An underwater vehicle's port lamp, 45 mm in diameter and about 0.1 kg, has to be held inside the frame's side plate. Measure from the lamp's axis at its front seat: x outboard, y up, z ahead. The side plate's inner face is at x = 33 mm, with a hole for one M5 bolt at y = 37, z = −4. The lamp's flat back is at z = −24 and has two M3 threads at x = −6, y = ±10.4; a cable fitting with an 11 mm hexagon sticks out of it at x = 8, y = 0. A jerk on the lifting tether loads the part with about 4 N. It lives in sea water, and 30 are made a year.

The lamp offers its back and the frame offers its side, so the part is an angle between two faces at right angles. A 5 mm plate, 40 mm across, lies on the lamp's back; an arm slants up and outboard from it to the side plate. There a pad 6 mm thick and 18 mm wide runs 20 mm forward to the bolt. Only the pad's rounded end reaches past the lamp's front seat, by 5 mm, and it lies too far to the side to enter the beam.

The plate has a 15 mm hole round the cable fitting. Its hexagon is 12.7 mm over the corners, so the fitting can stay in place when the holder comes off. Two 3.4 mm holes take the lamp's screws and one of 5.5 mm takes the bolt.

At 4 N strength hardly matters. Sintered PA12 makes the slanting arm and both faces in one piece without a tool, and sets no second metal against the lamp in salt water.

The part in build123d (millimetres):

```python
"""Port lamp holder."""

from math import cos, radians, sin
from build123d import *

def ring_of(pitch_d, count, start=0):
    return [(pitch_d / 2 * cos(radians(start + 360 * k / count)), pitch_d / 2 * sin(radians(start + 360 * k / count))) for k in range(count)]


CLEAR = {2: 2.4, 2.5: 2.9, 3: 3.4, 4: 4.5, 5: 5.5}
FRAME = 300
PLATE = 10
INNER = FRAME / 2 - PLATE
LAMP_AT = (107, -139, 82)
LAMP_BOLT = (-135, 119)
LAMP_PORT_X = 8
LAMP_BACK_HOLES = ring_of(24, 3)[1:]
SHORT_LAMP_L = 24
LONG_LAMP_D = 43
HOLDER_T, HOLDER_PAD, HOLDER_SLEEVE = 5, (6, 18), (50, 17)
BELOW = (Align.CENTER, Align.CENTER, Align.MAX)


def bore(d, depth):
    Cylinder(d / 2, depth, align=BELOW, mode=Mode.SUBTRACT)


def at_height(points, z):
    return [(x, y, z) for x, y in points]


length = SHORT_LAMP_L
up = 1
sleeve = False

wall, high, bolt = INNER - LAMP_AT[0], up * (LAMP_BOLT[1] - LAMP_AT[2]), LAMP_AT[1] - LAMP_BOLT[0]
with BuildPart() as holder:
    if sleeve:
        with Locations((0, 0, HOLDER_SLEEVE[1] - length)):
            Cylinder(HOLDER_SLEEVE[0] / 2, HOLDER_SLEEVE[1] + HOLDER_T, align=BELOW)
            bore(LONG_LAMP_D + 0.4, HOLDER_SLEEVE[1])
    with BuildSketch(Plane.XY.offset(-length)):
        Circle(20)
        Polygon((0, up * 14), (14, 0), (wall, high - up * HOLDER_PAD[1] / 2), (wall, high + up * HOLDER_PAD[1] / 2),
                (wall - HOLDER_PAD[0], high + up * HOLDER_PAD[1] / 2), align=None)
    extrude(amount=-HOLDER_T)
    with Locations((LAMP_PORT_X, 0, -length)):
        bore(15, HOLDER_T)
    with Locations(*at_height(LAMP_BACK_HOLES, -length)):
        bore(CLEAR[3], HOLDER_T)
    with BuildSketch(Plane.YZ.offset(wall)):
        with Locations((high, bolt)):
            Circle(HOLDER_PAD[1] / 2)
            Rectangle(HOLDER_PAD[1], bolt + length, align=(Align.CENTER, Align.MAX))
            Circle(CLEAR[5] / 2, mode=Mode.SUBTRACT)
    extrude(amount=-HOLDER_PAD[0])

result = holder.part
```
